Please design the part that shields the upper right corner of a climbing robot's chassis against knocks from window reveals and handling. It sits on the outside of a 2.3 mm side wall.

Datum: the wall's upper front corner; measure back from the front edge and down from the deck's top. Two M4 threads in a bulkhead behind the wall lie 35.5 back, at 16 and 35 down. An M4 nut in the wall lies 103 back, 24 down. The bulkhead screws also hold the bulkhead, so they must clamp firmly through your part.

Underneath, it carries a metal rubbing strip on two M3 screws, 58 and 83 back, 7.5 out from the wall, with the strip's seat 42 down. A foam track runs past at 60 down. Outdoor use, wet at times. We build twelve robots a year, with one of these on each.

Knocks and rain suit acetal: it is tough, doesn't corrode and mills easily from a block. The piece is 118 × 42 × 15 mm, flush with the deck's top, and its lower face is the strip's seat.

The three M4 holes are counterbored, which hides the heads. All three heads sit 9 mm off the wall, so 16 mm screws suit them all.

Bare acetal would miss the firm clamp on the bulkhead. At 2 kN, about half of what a stainless M4 screw bears, a 7 mm head round a 4.5 mm hole would press on 22.6 mm² of acetal with 88 MPa; acetal yields at about 65 MPa and creeps well below that, so the screws would work slack. The two bulkhead holes are therefore 7 mm wide for stainless steel sleeves, 8.2 mm long with a 4.5 mm bore, and their counterbores are 10 mm wide and 6.8 mm deep. An M4 washer, 9 × 0.8 mm, lies under each head: the sleeve takes the clamp, the washer's rim holds the plastic, and the screw reaches 16 − 0.8 − 8.2 − 2.3 = 4.7 mm into the bulkhead. The third hole holds only the bumper, so it has no sleeve: its counterbore is 6 mm deep and leaves 9 mm of solid plastic under the head.

Two pockets in the back, 11 mm deep, save weight and leave a 4 mm outer skin. Between them stays a 17 mm land, so the bulkhead screws and their sleeves stand in solid material. The longer pocket starts 15 mm above the lower face, because the strip's M3 threads come up 9 mm there. The other has no threads below it and starts 4 mm up.

The model, in FreeCAD:

```python
"""Right bumper.

X and Z in the constants are the robot's: the wall's front edge is at X = 248, and the deck's top at Z = 236.
The model keeps that x; its y runs up from 21 below the deck's top, and its z runs out from the wall.
"""

import FreeCAD as App
import Part
from FreeCAD import Vector
from math import radians, tan

PITCH = {3: 0.5, 4: 0.7, 5: 0.8, 6: 1, 8: 1.25, 10: 1.5}
TAP_DRILL = {3: 2.5, 4: 3.3, 5: 4.2, 6: 5, 8: 6.8, 10: 8.5}
CLEAR = {3: 3.4, 4: 4.5, 5: 5.5, 6: 6.6, 8: 9, 10: 11}
DECK_Z = 236
TAIL_X = -362
BULKHEAD_T = 7.94
BULKHEAD_FACE = 216.5
TAIL_BAR_T = 12.7
BAR_XS = (BULKHEAD_FACE - BULKHEAD_T / 2, BULKHEAD_T / 2 - BULKHEAD_FACE, TAIL_X + TAIL_BAR_T / 2)
BAR_END_ZS = (201, 220)
BUMPER_X, BUMPER_Z, BUMPER_T, BUMPER_SCREW, BUMPER_FLOOR = (125, 243), 194, 15, (145, 212), 9
BUMPER_POCKETS, BUMPER_SKIN = (((153, 204), (209, 232)), ((221, 239), (198, 232))), 4  # along X and Z, in its back
BUMPER_SLEEVE_D, BUMPER_SLEEVE_L, BUMPER_WASHER_ROOM = 7, 8.2, 10  # steel sleeves take the bulkhead screws' clamp, under M4 washers
GUARD_XS = (165, 190)


def rounded_block(x, y, length, width, height, radius):
    """A block on z = 0, centred on (x, y), with rounded upright edges."""
    block = Part.makeBox(length, width, height, Vector(x - length / 2, y - width / 2, 0))
    upright = [e for e in block.Edges if e.BoundBox.XLength < 0.001 and e.BoundBox.YLength < 0.001]
    return block.makeFillet(radius, upright)


def counterbore(x, y, radius, bore_radius, floor):
    """A hole through the bumper, widened from its outer face down to z = floor."""
    hole = Part.makeCylinder(radius, floor, Vector(x, y, 0))
    return hole.fuse(Part.makeCylinder(bore_radius, BUMPER_T - floor, Vector(x, y, floor)))


def drill_point(d):
    return d / 2 / tan(radians(59))


def drill_depth(size, thread):
    return thread + 3 * PITCH[size]


def tapped(at, way, size, depth):
    """A blind tapped hole that enters at a point and runs along way."""
    core, end = TAP_DRILL[size], drill_depth(size, depth)
    thread = Part.makeCylinder(size / 2, depth, at, way)
    drill = Part.makeCylinder(core / 2, end - depth, at + way * depth, way)
    point = Part.makeCone(core / 2, 0, drill_point(core), at + way * end, way)
    return thread.multiFuse([drill, point])


BUMPER_MID = (BUMPER_Z + DECK_Z) / 2
BUMPER_HOLES = [(BAR_XS[0], z) for z in BAR_END_ZS] + [BUMPER_SCREW]


def bumper(side):
    piece = rounded_block(sum(BUMPER_X) / 2, 0, BUMPER_X[1] - BUMPER_X[0], DECK_Z - BUMPER_Z, BUMPER_T, 2)
    cuts = []
    for (x0, x1), (z0, z1) in BUMPER_POCKETS:
        y = side * (BUMPER_MID - (z0 + z1) / 2)
        cuts.append(rounded_block((x0 + x1) / 2, y, x1 - x0, z1 - z0, BUMPER_T - BUMPER_SKIN, 6))
    for x, z in BUMPER_HOLES[:2]:  # into the bulkhead
        cuts.append(counterbore(x, side * (BUMPER_MID - z), BUMPER_SLEEVE_D / 2, BUMPER_WASHER_ROOM / 2, BUMPER_SLEEVE_L))
    for x, z in BUMPER_HOLES[2:]:  # into the wall's nut
        cuts.append(counterbore(x, side * (BUMPER_MID - z), CLEAR[4] / 2, 4, BUMPER_FLOOR))
    for x in GUARD_XS:
        at = Vector(x, side * (BUMPER_MID - BUMPER_Z), BUMPER_T / 2)
        cuts.append(tapped(at, Vector(0, -side, 0), 3, 9))
    for tool in cuts:
        piece = piece.cut(tool)
    return piece.removeSplitter()


result = bumper(-1)
Part.show(result)
```
